- Job: touches the soil ahead of a sensor's face and rises as the sensor comes down, so that a switch can tell where the soil is.
- Datum: the sensor's face; z up.
- It slides in two 5.4 mm guide bores, from z = 4 to 14 mm and from z = 47 to 52.5 mm.
- At rest its sole is at z = -14 mm. It must rise 16 mm and then stop against the lower guide.
- A steel set collar, bore 5 mm, is clamped on it between the guides and rests on the lower one. An inductive switch senses this collar.
- A spring of 7 mm inside diameter pushes the collar down with 0.7 to 2.3 N.
- It is inserted from below through guides, collar and spring.
- Loose, wet soil with grit.
- 5 a year.

A plain rod with a disc at its foot does the whole job, and it goes in from below in one piece. Nylon powder printing makes it without tools. Nylon does not rust, and the inductive switch sees only the steel collar, not the rod.

The rod is 4.8 mm thick. In the 5.4 mm bores this leaves 0.3 mm all round, so that grit does not jam it, and it fits the collar's 5 mm bore.

The foot is 12 mm in diameter. Even at the full 2.3 N it presses with 2.3 N / 113 mm² = 20 kPa, so it sinks little in loose soil. It is 2 mm thick, which puts its upper face at z = -12 mm at rest; after 16 mm it meets the lower guide.

The total length of 67 mm leaves the tip 0.5 mm above the upper guide at rest, so it stays guided over the whole stroke. A 0.5 mm chamfer helps it through the bores.

The part in CadQuery (millimetres):

```python
"""Feeler. Its sole is z = 0."""

import cadquery as cq

SENSOR_BODY = (45, 15, 50)
CARRIER_WALL = 2.5
FEELER_D = 4.8
FEELER_FOOT = (12, 2)
FEELER_DROP = 14
FEELER_LIFT = 16
LOWER_LUG = (FEELER_FOOT[1] - FEELER_DROP + FEELER_LIFT, 14)  # it stops the foot from above and the collar from below
COLLAR = (5, 10, 6)
SPRING_L = 27
UPPER_LUG = (LOWER_LUG[1] + COLLAR[2] + SPRING_L, SENSOR_BODY[2] + CARRIER_WALL)
FEELER_L, FEELER_CHAMFER = FEELER_DROP + UPPER_LUG[1] + 0.5, 0.5

foot, thick = FEELER_FOOT
feeler = (
    cq.Workplane("XY")
    .circle(foot / 2)
    .extrude(thick)
    .faces(">Z")
    .workplane()
    .circle(FEELER_D / 2)
    .extrude(FEELER_L - thick)
    .faces(">Z")
    .edges()
    .chamfer(FEELER_CHAMFER)
)

result = feeler
```
